Design the body of a horizontal arm along which a tower is driven by belt. Datum: the arm's axis at its root face; x right, z up, s forward.

- Rail, 12 mm wide, on a seat facing right at x -9, centred on z 0, from s -3 to 347. M3 screws every 25 mm, s 12 to 337. It must not creep down.
- Slider: within z ±15, x up to 17.3. A neck 22 mm high leads from it to the tower, at x 28.
- Root: M4 screws at x ±13, z ±23; 3 mm pins at z ±26, which set the tower plumb.
- Belt pulley's M3 axle at s 362.5, adjustable ±1.5, into a loose nut 3 thick and 25 high behind the seat.
- End cap: 4 mm pegs at (-13, -23) and (13, 23), locked by an M3 screw.
- Belt screws, reached from below: x 7.1, s 8.3, 28 and 47.7.

Loads: 150 N down at s 358; 14 N m of twist. 400 a year.

Nearly everything here runs the full length, so the arm is a 6063-T6 extrusion, 378 mm long. At 400 a year that is 150 m of one section, enough to pay for a die. The M4 screw ports are part of the section.

The shell is 61 mm high and 36 wide, bulging to 42. A 23 mm slot on the right passes the neck with 0.5 mm above and below. The rail lies on a 5.5 mm wall, against a 2 mm shoulder that carries it. Root, seat and shoulder are milled in one set-up, because the pins can only set the tower plumb if these agree.

Behind the seat a closed hollow, 3.5 mm deep, takes the loose nut, and a 6.4 mm hole lets the axle shift. Three 5.5 mm holes underneath admit the belt screws' key.

Bending is mild: 54 N m over two flanges of about 400 mm², 46 mm apart, is 3 MPa on average. The slot costs stiffness in twist, which needs a test.

The model, in FreeCAD:

```python
"""Y housing. Its ends are milled square to the rail's seat. Two pins in its root set the tower plumb.

The root face lies at y 115 and the arm runs toward -y, so the brief's s is 115 - y; x and z are the brief's.
"""

import math

import FreeCAD as App
import Part
from FreeCAD import Vector

LEFT = Vector(-1, 0, 0)
BACK = Vector(0, 1, 0)
FRONT = Vector(0, -1, 0)
UP = Vector(0, 0, 1)
SIDES = (-1, 1)
TAP_DRILL = {2.5: 2.05, 3: 2.5, 4: 3.3, 5: 4.2, 6: 5.0, 6.35: 5.5}
CLEAR = {2.5: 2.9, 3: 3.4, 4: 4.5, 5: 5.5, 6: 6.6}
LEAD_IN = 0.3
PIN_SEAT = 2.97
PIN_IN = 7
DATUM_H = 2
GUIDES = {9: (9, 6.5, 20, 3.5, 10, 20, 32, 15, 10), 12: (12, 8, 25, 4.5, 13, 27, 45.4, 20, 20), 15: (15, 10, 40, 4.5, 16, 32, 58.8, 25, 25)}
Y_MOTOR_Y = 185
ROOT_Y = 115
ROOT_PINS = [(0, s * 26) for s in SIDES]
ROOT_PIN_BOSS = 7
ARM_TIP = -263
ARM_HALF_H = 30.5
ARM_HALF_EDGE = 18
ARM_HALF_MID = 21
ARM_R = 2.5
ARM_SLOT_HALF, CHANNEL_HALF, ARM_LIP_X, RAIL_SEAT_X, RAIL_SEAT_T = 11.5, 15.5, 17.5, -9, 5.5
ARM_PORTS, PEG_D, PEG_L = [(u * 13, v * 23) for u in SIDES for v in SIDES], 4, 8
PEG_SCREW = (ARM_PORTS[0][0], ARM_TIP + 5)
Y_RAIL_START, Y_RAIL_L, Y_RAIL_HOLES = -232, 350, 14
BELT_PITCH = 5
BELT_TEETH = 185
WHEEL_TEETH = 12
IDLER_Y = Y_MOTOR_Y - (BELT_TEETH - WHEEL_TEETH) * BELT_PITCH / 2
BELT_TAKE_UP = 1.5
SLIDER_Y = 87
BELT_SCREWS = [(7.1, SLIDER_Y + k * 19.7) for k in (-1, 0, 1)]


def along_arm(edges):
    """A closed outline in the root face, extruded to the arm's tip."""
    return Part.Face(Part.Wire(edges)).extrude(FRONT * (ROOT_Y - ARM_TIP))


def outline(corners):
    """A bar along the arm with a square-cornered outline in x and z; a corner's third number is its radius."""
    points = [Vector(c[0], ROOT_Y, c[1]) for c in corners]
    bends = []
    for i, (corner, p) in enumerate(zip(corners, points)):
        r = corner[2] if len(corner) > 2 else 0
        before = (points[i - 1] - p).normalize()
        after = (points[(i + 1) % len(points)] - p).normalize()
        middle = p + (before + after) * (r * (1 - math.sqrt(0.5)))
        bends.append((r, p + before * r, middle, p + after * r))
    edges = []
    for i, (r, start, middle, end) in enumerate(bends):
        edges.append(Part.LineSegment(bends[i - 1][3], start).toShape())
        if r:
            edges.append(Part.Arc(start, middle, end).toShape())
    return along_arm(edges)


def rectangle(u, v, r=0):
    return [(a, b, r) if r else (a, b) for a, b in ((u[0], v[0]), (u[1], v[0]), (u[1], v[1]), (u[0], v[1]))]


def span(middle, size):
    return middle - size / 2, middle + size / 2


def holes(points, way, d, depth, sink=0):
    """Cutters for holes from points along way, with a 90 degree mouth of diameter sink."""
    cutters = []
    for p in points:
        cutter = Part.makeCylinder(d / 2, depth, Vector(*p), way)
        if sink:
            cutter = cutter.fuse(Part.makeCone(sink / 2, d / 2, (sink - d) / 2, Vector(*p), way))
        cutters.append(cutter)
    return cutters


def seat(points, way, d, depth):
    """A reamed or bored seat with its lead-in."""
    return holes(points, way, d, depth, sink=d + 2 * LEAD_IN)


def rail_holes(size, length, count):
    first = {9: 5, 12: 10, 15: 10}[size]
    return [first + k * GUIDES[size][2] for k in range(count)]


Y_RAIL_SCREWS = [Y_RAIL_START + y for y in rail_holes(12, Y_RAIL_L, Y_RAIL_HOLES)]


def barrel():
    """The arm's outer section."""
    low_left, low_right, high_right, high_left = [
        Vector(x, ROOT_Y, z)
        for x, z in rectangle((-ARM_HALF_EDGE, ARM_HALF_EDGE), (-ARM_HALF_H, ARM_HALF_H))
    ]
    shell = along_arm([
        Part.LineSegment(low_left, low_right).toShape(),
        Part.Arc(low_right, Vector(ARM_HALF_MID, ROOT_Y, 0), high_right).toShape(),
        Part.LineSegment(high_right, high_left).toShape(),
        Part.Arc(high_left, Vector(-ARM_HALF_MID, ROOT_Y, 0), low_left).toShape(),
    ])
    return shell.makeFillet(ARM_R, [e for e in shell.Edges if e.BoundBox.YLength > 1])


def arm():
    edge = GUIDES[12][0] / 2
    side, low, high, boss = 9.5, CHANNEL_HALF + 2.5, ARM_HALF_H - 2.5, ROOT_PIN_BOSS / 2
    hollow = [(side, low, 2), (side, high, 2), (boss, high, 1), (boss, ROOT_PINS[1][1] - boss, 2.5)]
    shape = barrel().cut(outline(rectangle((RAIL_SEAT_X, ARM_LIP_X), span(0, 2 * CHANNEL_HALF), 1)))
    shape = shape.fuse(outline(rectangle((RAIL_SEAT_X, RAIL_SEAT_X + DATUM_H), (-edge - DATUM_H, -edge))))  # the rail lies on this rib
    shape = shape.removeSplitter()
    shape = shape.cut(outline(rectangle((0, 2 * ARM_HALF_MID), span(0, 2 * ARM_SLOT_HALF))))
    shape = shape.cut(outline(rectangle((-ARM_HALF_EDGE, RAIL_SEAT_X - RAIL_SEAT_T), span(0, 2 * CHANNEL_HALF), 1)))
    for s in SIDES:
        shape = shape.cut(outline([(s * way * x, s * z, r) for way in (1, -1) for x, z, r in hollow[::way]]))
    return shape.cut(holes([(x, ROOT_Y, z) for x, z in ARM_PORTS], FRONT, TAP_DRILL[4], ROOT_Y - ARM_TIP))


housing = arm()
for cutters in (
    holes([(x, ROOT_Y, z) for x, z in ARM_PORTS], FRONT, 4, 16),
    seat([(x, ROOT_Y, z) for x, z in ROOT_PINS], FRONT, PIN_SEAT, PIN_IN + 1),
    seat([(x, ARM_TIP, z) for x, z in ARM_PORTS[::3]], BACK, PEG_D, PEG_L + 2),
    holes([(*PEG_SCREW, -ARM_HALF_H)], UP, 3, ARM_HALF_H + ARM_PORTS[0][1]),
    holes([(RAIL_SEAT_X, y, 0) for y in Y_RAIL_SCREWS], LEFT, 3, RAIL_SEAT_T),
    holes([(RAIL_SEAT_X, IDLER_Y, 0)], LEFT, CLEAR[3] + 2 * BELT_TAKE_UP, RAIL_SEAT_T),
    holes([(x, y, -ARM_HALF_H) for x, y in BELT_SCREWS], UP, 5.5, ARM_HALF_H - CHANNEL_HALF),  # the way to the belt clamp's screws
):
    housing = housing.cut(cutters)

result = housing.removeSplitter()
Part.show(result)
```
